- Hand crank for the worm drive that rolls a fire monitor's outlet; one on each side, 2,000 a year.
- Datum: the crank's inner plane, square to the shaft.
- The shaft is 18 mm across and ends 22 mm outside the datum. It has an M6 cross thread, open on both sides, 9 mm outside the datum. On the far side the 18 mm is an aluminium sleeve on a 12 mm shaft: the thread is in the shaft, and the sleeve has 6.6 mm clearance holes.
- A turning knob stands on the outer face on a spindle with an M10 thread in its foot. Its screw and 2 mm washer come from the inner side.
- Reach about 40 mm, with a second one of at least 55 mm available from the same piece.
- The monitor's body stands up to 4.1 mm outside the datum under the longer reach.
- 150 N of hand force, gloved, wet outdoors.

Two reaches from one piece means two shaft holes: 41 and 62 mm from the knob, both 18 mm across and 23 mm deep. Each has its own cross hole for two M6 screws. At the long reach 150 N gives 9.3 Nm, which is about 520 N on each screw at the 18 mm surface. On the far side the screws cross 3 mm of sleeve before the thread, which adds about 1.6 Nm of bending: some 150 MPa at the M6 root, where an A2-70 screw yields at 450 MPa. The holes are blind, so spray does not reach the shaft's end.

The crank is milled from 6061 plate and hard anodised, with the fits masked. It is 28 mm wide, which leaves 5 mm beside the shaft, and the screw heads sit in spot faces.

The hub is 32 mm deep to hold the shaft and its screws. At the knob's end the inner 14 mm are cut away. That leaves an 18 mm arm, and the washer and the 5.5 mm screw head end 6.5 mm outside the datum, clear of the body's 4.1 mm. The outer edges are rounded to 3 mm for the glove.

The model, in CadQuery:

```python
"""Crank. x runs from the shaft to the knob."""

import cadquery as cq

CLEAR = {6: 6.6, 8: 8.5, 10: 10.5}
COUNTERBORE = {6: (12, 3.5), 8: (15, 4.5)}
JOURNAL_D = 18
CRANK_R = 41
CRANK_SPARE = 21
CRANK_W = 28
CRANK_T = 32
CRANK_STEP = 14
CRANK_SCREW, CRANK_SEAT, CRANK_HOLE = 9, 12.5, 23

journals = [(0, 0), (-CRANK_SPARE, 0)]

arm = (
    cq.Workplane("XY", origin=(0, 0, CRANK_STEP))
    .center((CRANK_R - CRANK_SPARE) / 2, 0)
    .slot2D(CRANK_R + CRANK_SPARE + CRANK_W, CRANK_W)
    .extrude(CRANK_T - CRANK_STEP)
    .faces(">Z").edges().fillet(3)
)
step = (
    cq.Workplane("XY")
    .center(-CRANK_SPARE / 2, 0)
    .slot2D(CRANK_SPARE + CRANK_W, CRANK_W)
    .extrude(CRANK_STEP)
)
recess = (
    cq.Workplane("XY", origin=(0, 0, CRANK_T))
    .polyline([(18, 10.5), (-30, 6.5), (-30, -6.5), (18, -10.5)])
    .close()
    .extrude(-1)
    .edges("|Z").fillet(3.5)
)
crank = arm.union(step).cut(recess)

crank = crank.cut(
    cq.Workplane("XY").pushPoints(journals).circle(JOURNAL_D / 2).extrude(CRANK_HOLE)
)

screws = cq.Workplane("XZ", origin=(0, 0, CRANK_SCREW))
crank = crank.cut(
    screws.pushPoints(journals).circle(CLEAR[6] / 2).extrude(CRANK_W, both=True)
)
for side in (1, -1):
    crank = crank.cut(
        screws.workplane(offset=side * CRANK_SEAT)
        .pushPoints(journals)
        .circle(COUNTERBORE[6][0] / 2)
        .extrude(side * (CRANK_W - CRANK_SEAT))
    )

crank = crank.cut(
    cq.Workplane("XY").center(CRANK_R, 0).circle(CLEAR[10] / 2).extrude(CRANK_T)
)

result = crank
```
